Water must not follow the cable into a plug rated IP67. This seal sits in the floor of the gland nut, whose front face is the datum; the clamp for the cable is a separate piece.

- Cable: round, rubber-sheathed, anywhere from 18 to 34 mm, chosen on site.
- Nut floor: 2.5 mm thick with a 40.6 mm hole. Behind it is a recess 49 mm across and 2 mm deep, and nothing may stand out of it.
- With a cable fitted, the clamp's bore, 36.5 mm across its flats, comes no closer than 4 mm ahead of the floor.
- The nut turns while the cable stands still, and the seal must work however tight the nut is.
- It is fitted by hand, without glue or a clip.
- Outdoors, -25 to +40 °C; 40,000 a year.

No single lip can stretch from 18 to 34 mm and still seal gently, so I use five in a row: 30, 26, 22, 18 and 14 mm. Each suits cables 2 to 6 mm thicker than itself. The installer tears off the smaller ones at webs 0.8 mm thick. The lips have a 1.5 mm wall and are each 2.5 mm long, and they narrow forward inside the clamp's bore.

The stretched lip seals by its own tension, whatever the nut's torque.

The base buttons into the floor. Its groove is 0.3 mm tight on the hole's radius and 0.3 mm narrower than the floor, so it seals there too. A bead 44.4 mm across holds it in front. The rear flange is 48.4 mm across.

That flange is only 1.7 mm thick, because the floor pushes it back 0.3 mm as it opens the groove. It then lies 0.3 mm inside the 2 mm recess. A flange flush with the nut before fitting would be 2.3 mm thick, and would stand about 0.3 mm out once fitted.

EPDM stands weather and cold. Compression moulding suits the simple round shape, with the mould's partings kept off the sealing bands.

The model, in FreeCAD:

```python
"""Cable seal. A grommet, buttoned into the nut's floor. The cable stretches one of five lips."""

import FreeCAD as App
import Part
from FreeCAD import Vector

ENTRY_R, ENTRY_T, RECESS_R = 20.3, 2.5, 24.5
SEAL_BORES, LIP_L, LIP_T, TEAR_T = (30, 26, 22, 18, 14), 2.5, 1.5, 0.8  # each for cables 2 to 6 mm thicker
SEAL_FLANGE_T = 1.7  # stays inside the recess when the floor opens the groove
BEAD_R, BEAD_T = 22.2, 2
SEAL_SQUEEZE = 0.3
CABLE_R = 18.2


def turned(*section):
    """A solid of revolution about z."""
    points = [Vector(r, 0, z) for r, z in section]
    face = Part.Face(Part.makePolygon(points + points[:1]))
    return face.revolve(Vector(0, 0, 0), Vector(0, 0, 1), 360)


def seal_bore():
    """The inside of the cable seal, from its back to its smallest lip."""
    lips = [(d / 2, 6 + (k + end) * LIP_L) for k, d in enumerate(SEAL_BORES) for end in (0, 1)]
    return [(CABLE_R + 1.3, SEAL_SQUEEZE - ENTRY_T - SEAL_FLANGE_T), (CABLE_R, -ENTRY_T), (CABLE_R, 0.5), *lips]


bore, seat, flange_r = seal_bore(), ENTRY_R + SEAL_SQUEEZE, RECESS_R - 0.3
backs = [(r + LIP_T, z + TEAR_T) for r, z in bore[3:]]

result = turned(*bore, (bore[-1][0] + 0.5, backs[-1][1]), *backs[::-1], (CABLE_R + 1, BEAD_T), (BEAD_R - 1, BEAD_T), (BEAD_R, 1), (BEAD_R, 0),
                (seat, 0), (seat, SEAL_SQUEEZE - ENTRY_T), (flange_r, SEAL_SQUEEZE - ENTRY_T), (flange_r, bore[0][1]))
Part.show(result)
```
